A steriliser carries its own purified water, 6.5 litres, in a tank at the left rear of the cabinet. The origin is on the steel tray under the filler's spout, x to the right, y to the rear, z up.

The 15 mm spout comes down to z = 546, through a grommet that needs a 20 mm hole. Three more grommets need 16 mm holes: pump suction at y = 16, z = 25 and overflow at y = 16, z = 525, both on the right side, and a 535 mm level sensor from above at (53, -21).

Room: a plate's foot ends at x = -22 and the tray's rear wall is at y = 70. A 30 mm square leg has its face at x = 116, from y = -28 to 2. The hot vessel's insulation has a 216 mm radius about (261, -218). A plate hangs at z = 622.

Two stretched rubber straps hold tank and leg together at z = 171 and 441. The water is cold. 600 a year.

The space is narrow and tall, and the water must stay pure, so I want a closed, seamless tank that can't rust. It is rotation-moulded in HDPE, whose tool is affordable at 600 a year.

Outside it is 134 × 116 × 560 mm with a 3 mm wall. The inside area is about 12,900 mm², so 6.5 litres stand 504 mm deep, just under the overflow.

The upright corners have a 40 mm radius. That lets the plastic flow evenly, gives the straps a smooth curve to pull on, and keeps about 22 mm from the vessel's insulation, where a square corner would come within about 5 mm. The top and bottom edges are rounded by 9 mm.

The right side lies flat against the leg. Both side holes sit beside the leg and within the flat strip between the corners, so their grommets can seal. The suction hole is low, to leave little water behind. All four holes are drilled after moulding.

The part in build123d (millimetres):

```python
"""Tank. Holds 6.5 litres of purified water for the fill pump. It breathes through its overflow; more than that passes backs up in the filler. The origin here is the middle of the tank's underside, at x = 49, y = 7 from the point under the spout."""

from math import radians, sin, tan
from build123d import *

FILLER = (-183, 203)
TANK = (-134, 210)
TANK_SIZE = (134, 116, 560)
TANK_R = 40
TANK_T = 3
INLET_D = 20
OUTLET_D = 16
OUTLET_Z = 25
TANK_PORTS = [*(((TANK_SIZE[0] / 2, 9, z), (1, 0, 0)) for z in (OUTLET_Z, TANK_SIZE[2] - 35)), ((4, -28, TANK_SIZE[2]), (0, 0, 1))]  # to the pump, overflow, level sensor
TANK_INLET = (FILLER[0] - TANK[0], FILLER[1] - TANK[1], TANK_SIZE[2])


def path(points, close=False):
    """Straight lines through (x, y), rounded where a point has a radius as its third number."""
    edges, ends = [], [Vector(*p[:2]) for p in points]
    for i, p in enumerate(points):
        if len(p) == 2:
            edges.append([ends[i]])
            continue
        a, b = ((ends[k % len(ends)] - ends[i]).normalized() for k in (i - 1, i + 1))
        half = radians(a.get_angle(b)) / 2
        edges.append([ends[i] + a * p[2] / tan(half), ends[i] + (a + b).normalized() * p[2] * (1 / sin(half) - 1), ends[i] + b * p[2] / tan(half)])
    lines = [Edge.make_line(a[-1], b[0]) for a, b in zip(edges, edges[1:] + edges[:close])]
    return Wire(lines + [Edge.make_three_point_arc(*e) for e in edges if len(e) == 3])


def shape(points):
    return Face(path(points, True))


def drill(d, depth, places, way=(0, 0, -1), point=False):
    """Holes from each place along the way; a blind one ends in the drill's point."""
    hole = Solid.revolve(Plane.XZ * shape([(0, 0), (d / 2, 0), (d / 2, depth), (0, depth + point * d / 2 / tan(radians(59)))]), 360, Axis.Z)
    add([Plane(at, z_dir=way).location * hole for at in places], mode=Mode.SUBTRACT)


def tank_form(inset):
    l, w, h = (size - 2 * inset for size in TANK_SIZE)
    with BuildPart() as form:
        with BuildSketch(Plane.XY.offset(inset)):
            RectangleRounded(l, w, TANK_R - inset)
        extrude(amount=h)
        fillet(form.edges().filter_by(Plane.XY), 9 - inset)
    return form.part


with BuildPart() as tank:
    add(tank_form(0))
    add(tank_form(TANK_T), mode=Mode.SUBTRACT)
    drill(INLET_D, 10, [TANK_INLET])
    for place, out in TANK_PORTS:
        drill(OUTLET_D, 10, [place], -Vector(out))

result = tank.part
```
